A transfer switch needs a hand control that also shows its position from the cabinet door. It turns 90° each way from pointing down. Take the shaft axis and the housing's front face as datum, with z outward.

- The steel shaft is a 12 mm hexagon ending at z 14, with an M4 thread 11 deep in its end.
- The shaft passes through an 18 mm hole in the housing. A cam below ends at z -2.8.
- A rocker switch stands 6 mm proud, its lower edge 32 mm above the axis.
- Nothing may stand more than 34 mm in front of the face.
- A hand may apply 2 N m. The motor also turns the handle, so it must not rub.
- It carries a 38 x 10 mm marking.
- Indoor use at up to 40 °C; flame retardant; 50,000 a year.

With 2 N m at the shaft, a grip reaching about 41 mm from the axis needs 49 N at its end. The long tail also works as the pointer. I join it to a 52 mm disc that covers the housing hole and stays clear of the rocker.

Moulded ABS V0 suits the coloured, flame-retardant shape. The grip is hollow with walls near 2 mm, and the disc's rim has a groove from behind, so neither becomes a thick lump. The exception is the ring round the screw head: together with the grip's sides it is about 5 mm thick, and may leave sink marks beside the marking.

The hub has a tapered hexagonal socket starting at 12.4 mm across flats, and overlaps the shaft by 16.5 mm. An M4 screw pulls it on from the front, and the marking covers the screw. The disc runs 0.8 mm above the housing. Under the tail the space opens to 12 mm for fingers, while the top stays 21 mm from the face.

CAD program (build123d, mm):

```python
"""Handle, pointing down (-y). The shaft axis is z, and the housing's front face lies at z = 96."""

from build123d import *

DRAFT = 0.75  # of moulded walls
CUT = Mode.SUBTRACT
DOWN = (Align.CENTER, Align.CENTER, Align.MAX)


def mirrored(half):
    """The whole outline from its right half, listed upward."""
    return half + [(-x, *rest) for x, *rest in reversed(half)]


SKIN = 2
HUB_D = 17
GRIP_LABEL = (10, 38)
LABEL_SINK = 0.3
DISC_R, DISC_LOW, RIM_TOP, RIM_W, DISH = 26, 96.8, 104, 4, 99
GRIP_TOP, GRIP_W, GRIP_L, GRIP_LOW, GRIP_HEEL, SEAT = 117, 18.4, 41, 108, 27.5, 112.5
CAM_TOP = 93.2
HEX = 12
SLEEVE_TOP = 110


def outline(points):
    """A face from its corners; a third number rounds that corner."""
    if sum(a[0] * b[1] - b[0] * a[1] for a, b in zip(points, points[1:] + points[:1])) < 0:
        points = points[::-1]
    with BuildSketch() as face:
        Polygon(*[p[:2] for p in points], align=None)
        for x, y, *radius in points:
            if radius:
                fillet(face.vertices().sort_by_distance((x, y, 0))[0], radius[0])
    return face.sketch


def rect(x0, x1, y0, y1, *r):
    return [(x0, y0, *r), (x1, y0, *r), (x1, y1, *r), (x0, y1, *r)]


def prism(face, start, end, taper=DRAFT):
    """A face or outline extruded from z = start to end, and drafted toward end."""
    with BuildPart() as body:
        extrude(outline(face) if isinstance(face, list) else face, abs(end - start), dir=(0, 0, 1))
        if taper:
            draft(body.faces() - body.faces().filter_by(Plane.XY), Plane.XY, taper)
    return (body.part.mirror(Plane.XY) if end < start else body.part).moved(Pos(0, 0, start))


def post(at, r, start, end, taper=DRAFT):
    """A drafted round with radius r at start."""
    with BuildSketch() as face:
        with Locations(at):
            Circle(r)
    return prism(face.sketch, start, end, taper)


def lathe(profile):
    with BuildPart() as body:
        with BuildSketch(Plane.XZ):
            add(outline(profile))
        revolve(axis=Axis.Z)
    return body.part


def sleeve(outside, bore, length):
    return lathe(rect(bore / 2, outside / 2, 0, length))


def grip_plan(inset):
    """The grip bar with its flared head, drawn inset from the disc's rim."""
    half = GRIP_W / 2 + 0.5 - inset
    with BuildSketch() as plan:
        add(outline(mirrored([(half, inset - GRIP_L - 0.5, 3.5 - inset), (half, 17 + inset / 2, 2), (half + 10, 28 + inset / 2)])))
        with BuildSketch(mode=Mode.INTERSECT):
            Circle(DISC_R - inset)
            with Locations((0, -GRIP_L / 2)):
                Rectangle(GRIP_W + 2, GRIP_L + 2)
        fillet(plan.vertices().group_by(Axis.Y)[-1], 1.5)
    return plan.sketch


def handle_outside():
    with BuildPart() as body:
        add(lathe([(0, DISC_LOW), (DISC_R + 0.2, DISC_LOW), (DISC_R, RIM_TOP, 1.9), (DISC_R - RIM_W, RIM_TOP, 1.9), (DISC_R - RIM_W - 0.4, DISH, 1), (0, DISH)]))
        grip = prism(grip_plan(0), DISC_LOW, GRIP_TOP, 1)
        add(grip.fillet(1, grip.edges().group_by(Axis.Z)[-1]))
        with BuildSketch(Plane.XY.offset(GRIP_TOP)):
            SlotOverall(GRIP_LABEL[1] + 0.4, GRIP_LABEL[0] + 0.4, rotation=90)
        extrude(amount=-LABEL_SINK, mode=CUT)
        add(post((0, 0), 4.3, GRIP_TOP, SEAT), mode=CUT)  # the screw lies under the label
    return body.part


def handle_rooms():
    with BuildPart() as rooms:
        add(prism(grip_plan(SKIN), DISC_LOW, GRIP_TOP - SKIN - LABEL_SINK, 1))
        add(lathe([(DISC_R - 2.7, DISC_LOW), (DISC_R - 1.3, DISC_LOW), (DISC_R - 1.5, RIM_TOP - 2.5), (DISC_R - 2.5, RIM_TOP - 2.5)]))
        add(prism(rect(-GRIP_W, GRIP_W, -GRIP_HEEL - 0.1, SKIN - GRIP_HEEL), GRIP_TOP, DISC_LOW, 0.6), mode=CUT)  # heel
        add(prism(rect(-GRIP_W, GRIP_W, -GRIP_L - 5, -GRIP_HEEL + 0.1), DISC_LOW, GRIP_LOW, 1))  # finger room under the tail
    return rooms.part


def hexagon(across):
    with BuildSketch() as face:
        RegularPolygon(across / 2, 6, major_radius=False)
    return face.sketch


with BuildPart() as handle:
    add(handle_outside())
    add(handle_rooms(), mode=CUT)
    add(post((0, 0), HUB_D / 2 + 0.25, SEAT, CAM_TOP + 0.3))
    add(sleeve(HUB_D + 0.5, 8.6, GRIP_TOP - SKIN - SEAT).moved(Pos(0, 0, SEAT)))
    add(prism(hexagon(HEX + 0.4), CAM_TOP, SLEEVE_TOP, 0.55), mode=CUT)
    with Locations((0, 0, SEAT)):
        Cylinder(2.25, 3, align=DOWN, mode=CUT)

result = handle.part
```
